Design the housing that carries a robot's drive axle outside a 12 mm steel arm. All distances are outward from the arm's outer face.

- The arm has a 60 mm bore, concentric with the axle. Four M6 screws on an 80 mm circle, at 45° to the vertical, pass through part and arm into a gearbox behind.
- Two bearings 25 x 47 x 12 mm lie from 28 to 52 mm; a shaft seal 47 mm in diameter lies from 52 to 59. The gearbox fixes the axle lengthwise.
- A 30 mm sleeve turns with the axle, inboard of the bearings.
- The wheel's hub begins at 61 mm, and its rim leaves a radius of 84 mm free.
- Over a sill the tyre puts 1.4 kN upward at 53.5 mm, and 0.84 kN sideways 100 mm below the axis.
- Damp floors. 2,000 a year.

Everything here is concentric, so the part is turned from aluminium 6061, drilled and anodised. Accuracy matters more than strength: a 4 mm spigot of 59.96 mm centres it in the arm's bore, and the 47 mm seat is turned true to it.

The flange is 96 mm across and 8 thick. The barrel is 62 mm, which leaves the M6 heads clear of its root fillet and 7.5 mm of wall round the bearings. At the root the loads add to 1,400 x 45.5 + 840 x 100 = 148 Nm. On a tube of 62 by 41 mm that is about 8 MPa.

The gearbox already locates the axle, so the housing must not do so too. The seat's shoulder is at 27.4 mm, 0.6 short of the first bearing, and the outer rings can find their own place. The 41 mm bore clears the turning sleeve. Ending at 59 mm, the housing takes the seal flush and stops 2 mm before the hub.

CAD program (CadQuery, mm):

```python
"""Axle housing. Its flange bears on the arm at z = 0."""

import math
import cadquery as cq

CLEAR = {3: 3.4, 4: 4.5, 5: 5.5, 6: 6.6, 8: 9}  # ISO 273 clearance holes
ARM_X, ARM_T, PILOT_D, DRIVE_PCD = 136, 12, 60, 80
DRIVE_HOLES = [(DRIVE_PCD / 2 * math.cos(a), DRIVE_PCD / 2 * math.sin(a)) for a in (math.radians(45 + 90 * k) for k in range(4))]
BEARING_D = 47
BEARING_W = 12
BEARING_X = 176
SEAL_W = 7

HOUSING_FLANGE, HOUSING_BARREL, HOUSING_PILOT, HOUSING_BORE = (96, 8), 62, 4, 41
HOUSING_L = BEARING_X + 2 * BEARING_W + SEAL_W - ARM_X - ARM_T
HOUSING_SEAT = BEARING_X - ARM_X - ARM_T - 0.6  # the gearbox locates the axle, so its bearings stand clear of this shoulder
HOUSING_FILLET = 2

flange, pilot, seat = HOUSING_FLANGE[0] / 2, (PILOT_D - 0.04) / 2, HOUSING_SEAT
barrel = HOUSING_BARREL / 2

body = (
    cq.Workplane("XZ")
    .moveTo(HOUSING_BORE / 2, -HOUSING_PILOT)
    .lineTo(pilot - 0.5, -HOUSING_PILOT)
    .lineTo(pilot, 0.5 - HOUSING_PILOT)
    .lineTo(pilot, 0)
    .lineTo(flange, 0)
    .lineTo(flange, HOUSING_FLANGE[1])
    .lineTo(barrel + HOUSING_FILLET, HOUSING_FLANGE[1])
    .tangentArcPoint((barrel, HOUSING_FLANGE[1] + HOUSING_FILLET), relative=False)
    .lineTo(barrel, HOUSING_L - 1)
    .lineTo(barrel - 1, HOUSING_L)
    .lineTo(BEARING_D / 2 + 0.8, HOUSING_L)
    .lineTo(BEARING_D / 2, HOUSING_L - 0.8)
    .lineTo(BEARING_D / 2, seat)
    .lineTo(HOUSING_BORE / 2, seat)
    .close()
    .revolve(360, (0, 0), (0, 1))
)

holes = cq.Workplane("XY").pushPoints(DRIVE_HOLES).circle(CLEAR[6] / 2).extrude(HOUSING_FLANGE[1])

result = body.cut(holes)
```
